In a self-centring vise, the spindle with its two opposite threads must be held lengthwise at mid-length, or both jaws wander together. Please design that holder. Three vises go with each cell, so 450 a year.

Origin on the spindle's axis, y up. The spindle has a 16 mm journal between two solid 26 mm collars, 12.06 mm apart. The vise body has a T-slot with its floor at y −18, 46 mm wide up to y −8 and 34 mm wide above; jaws pass over at y 20. Spindle and holder go in together from the slot's end. Two M5 screws come up through the floor at x ±12, in line with the middle of the journal.

The clamping forces cancel in the spindle. What remains is the weight of jaws and work, 26 kg, doubled for hard stops: about 510 N along the axis. Grease, some fine chips.

The collars are one piece with the spindle, so a closed ring could never get on. I make a U-shaped block that slips over the journal from below, before the train slides into the body.

It is 12 mm thick, which leaves 0.06 mm of end play between the collars. The width is 33.8 mm, a sliding fit in the 34 mm slot. The U is 16.1 mm wide and stays open at the top, where the block ends at y 12, well under the jaws.

Pushed at the axis, 18 mm above its seat, the block tries to tip: 510 N × 18 mm = 9.2 N m. Over half its thickness, 6 mm, that is 1.5 kN, shared by two M5 screws, which hold several times that.

42CrMo4 bar is milled and tapped as supplied. The collars turn slowly and under light load, so I leave it unhardened and oil it.

The part in CadQuery (millimetres):

```python
"""Yoke. z runs along the spindle from one end of the 200 mm vise body, so the middle of the journal is at z = 100."""

import math
import cadquery as cq

VISE_L = 200
SLOT_X = 17
SLOT_Y = (-18, -8)
YOKE_T = 12
JOURNAL_D = 16

# M5 screws: thread, pitch, clamped length and screw length
BOLT_X = 12
size, pitch, grip, length = 5, 0.8, 4, 12

r = JOURNAL_D / 2 + 0.05
body = cq.Workplane("XY", origin=(0, SLOT_Y[0], VISE_L / 2)).box(
    2 * (SLOT_X - 0.1), 12 - SLOT_Y[0], YOKE_T, centered=(True, False, True)
)
journal = (
    cq.Workplane("XY", origin=(0, -r, VISE_L / 2))
    .box(2 * r, 14 + r, YOKE_T, centered=(True, False, True))
    .edges("|Z and <Y")
    .fillet(JOURNAL_D / 2)
)

# The threads are blind, with the core hole running on
depth = math.ceil(length - grip + 1.6 * pitch)
core = round(size - pitch + 0.01, 1) / 2
floor = depth + 2 * pitch
tapped = (
    cq.Workplane("XY", origin=(BOLT_X, SLOT_Y[0], VISE_L / 2))
    .polyline([
        (0, 0),
        (size / 2, 0),
        (size / 2, depth),
        (core, depth),
        (core, floor),
        (0, floor + 0.6 * core),
    ])
    .close()
    .revolve(360, (0, 0, 0), (0, 1, 0))
)

result = body.cut(journal).cut(tapped).cut(tapped.mirror("YZ"))
```
